A bench-top test robot has a top frame of square bars on three columns. This part joins a rear column to the frame. Ten are needed a year, two to a machine, one at each rear corner.

Datum: the column's axis, with x outboard and y to the rear.
- Column: 50 mm round, with an M12 thread 28 mm deep in its squared end.
- Frame: two 40 mm bars lie flat on top. One runs along x over the column's axis, with an M8 thread at (-45, 0). The other has an M8 thread at (0, -45). Both threads are 20 mm deep and open downward.
- The opposite corner is the mirror image.
- A plate under the bars begins 80 mm inboard of the axis.
- Load: 500 N of lift and 100 N sideways, which puts about 31 N m on the column's end. Dry laboratory.

One of the bars crosses the column's axis, so the M12 head has to disappear. That sets the 25 mm thickness: a 13 mm counterbore above, a 2 mm seat for the column below, and 10 mm of metal between. The seat is 50.2 mm across and locates the column. Against 31 N m and the lift, the M12 needs to pull 31 / 0.025 + 500 = about 1.7 kN to keep the column's end from tipping.

The M8 screws enter from below in 9 mm counterbores, which leave 16 mm under their heads. They can be reached beside the column with the frame in place.

The two screw holes are symmetrical about the pad's diagonal. A quarter turn therefore makes the other hand, and one piece serves both corners. It is milled from 6061-T6 plate on both sides, 130 mm square, which stays 15 mm short of the inboard plate. A 6.6 mm hole goes through the outer rear corner.

The part in build123d (millimetres):

```python
"""Rear cap."""

from build123d import *

CLEAR = {3: 3.4, 4: 4.5, 5: 5.5, 6: 6.6, 8: 9, 10: 11, 12: 13.5}
COUNTERBORE = {4: 8, 5: 10, 6: 11, 8: 14, 10: 20, 12: 20}
SINK = {4: 4.5, 6: 6.5, 12: 13}  # counterbores that just hide the head
LEAD_IN = 0.5  # chamfer at the mouth of the column's seat
COLUMN_D = 50
COLUMN_SEAT = 2
COLUMN_SEAT_D = COLUMN_D + 0.2
PAD = 130
PAD_CORNER = 3
CAP_T = 25
PAD_HOLES = 80
REAR_CAP_SCREWS = [(-45, 0), (0, -45)]
CAP_GRIP = 16  # metal under the heads of the frame screws


def square_of(side):
    return [(a * side / 2, b * side / 2) for a, b in ((1, 1), (-1, 1), (-1, -1), (1, -1))]


def corners(profile):
    """A half section as (radius, z), with its chamfers cut."""
    plain, out = [Vector(p[0] / 2, p[1]) for p in profile], []
    for k, (p, here) in enumerate(zip(profile, plain)):
        sides = (plain[k - 1], plain[(k + 1) % len(plain)])
        out += [here + (q - here).normalized() * p[2] for q in sides] if len(p) > 2 else [here]
    return [(p.X, p.Y) for p in out]


def half_section(profile):
    with BuildSketch(Plane.XZ) as section:
        with BuildLine():
            Polyline(corners(profile), close=True)
        make_face()
    return section.sketch


def cutter(profile):
    with BuildPart(mode=Mode.PRIVATE) as tool:
        revolve(half_section(profile), Axis.Z)
    return tool.part


def seat(d, depth):
    """A flat-bottomed bore with its lead-in."""
    add(cutter([(0, 0), (d + 2 * LEAD_IN, 0), (d, -LEAD_IN), (d, -depth), (0, -depth)]), mode=Mode.SUBTRACT)


def screw_hole(m, sink):
    CounterBoreHole(CLEAR[m] / 2, COUNTERBORE[m] / 2, sink)


def top(z):
    return Plane.XY.offset(z)


def under(z):
    """The underside at that height, with x kept; y counts backward there."""
    return Plane((0, 0, z), x_dir=(1, 0, 0), z_dir=(0, 0, -1))


def from_below(points, z):
    return Locations(*[Location((x, y, z), (180, 0, 0)) for x, y in points])


def from_above(points, z):
    return Locations(*[(x, y, z) for x, y in points])


def pad_outline(side):
    with BuildSketch() as outline:
        Rectangle(side, side)
        chamfer(outline.vertices(), PAD_CORNER)
    return outline.sketch


SPARE_HOLES = square_of(PAD_HOLES)[:1]
screws = REAR_CAP_SCREWS
spare = SPARE_HOLES

with BuildPart() as cap:
    extrude(pad_outline(PAD), CAP_T)
    with Locations(top(CAP_T)):
        screw_hole(12, SINK[12])
    with Locations(under(0)):
        seat(COLUMN_SEAT_D, COLUMN_SEAT)
    with from_below(screws, 0):
        screw_hole(8, CAP_T - CAP_GRIP)
    if spare:
        with from_above(spare, CAP_T):
            Hole(CLEAR[6] / 2)

result = cap.part
```
